A bead mill clamps its sample tubes under a padded cover, and this loose piece adapts the clamp to two tube lengths. Tubes of 45 mm stand 15 mm above the tube block, those of 40 mm only 10 mm, and the 8 mm pad should be squeezed to 5.6 mm on either. The cover's 16 mm hub reaches 15.6 mm below the face that carries the pad, and the cover is 4 mm thick there. All of it slides over an 11.8 mm post, whose plain part ends 22 mm above the block; the M8 nut above must stay clear of that. The nearest tube bodies begin 9.7 mm from the post's axis. The nut's force is estimated at 2,300 N at most, users wipe the piece with 70% ethanol, and 300 are needed a year.

The hub alone already suits the short tubes: 15.6 - 10 = 5.6 mm is left for the pad. Tubes of 45 mm stand 5 mm higher, so a 5 mm ring under the hub gives the same squeeze.

With short tubes the ring goes on top of the cover instead. Without it the nut would seat at 15.6 + 4 = 19.6 mm, and jam on the plain part of the post, which reaches 22 mm. With it the nut seats at 24.6 mm for both lengths.

The ring is turned from aluminium 6061-T6, as it is shaken with the tubes and should be light. It is 16 mm across like the hub, which keeps it 1.7 mm off the tubes, and its 12 mm bore slides on the post. The clamp force gives 2,300 / 88 mm² = 26 MPa, little for this alloy. Both ends are alike, so it can't be fitted upside down. It is tumbled to take off sharp edges, and anodised.

The model, in FreeCAD:

```python
"""Riser."""

import FreeCAD as App
import Part
from FreeCAD import Vector

POST_HOLE = 12
HUB_D = 16
RISER_H = 5  # under the hub for tubes of 44 to 47; on top of the cover for snap-cap tubes of 39 to 42

bore = POST_HOLE
outside = HUB_D
height = RISER_H

result = Part.makeCylinder(outside / 2, height).cut(Part.makeCylinder(bore / 2, height))
Part.show(result)
```
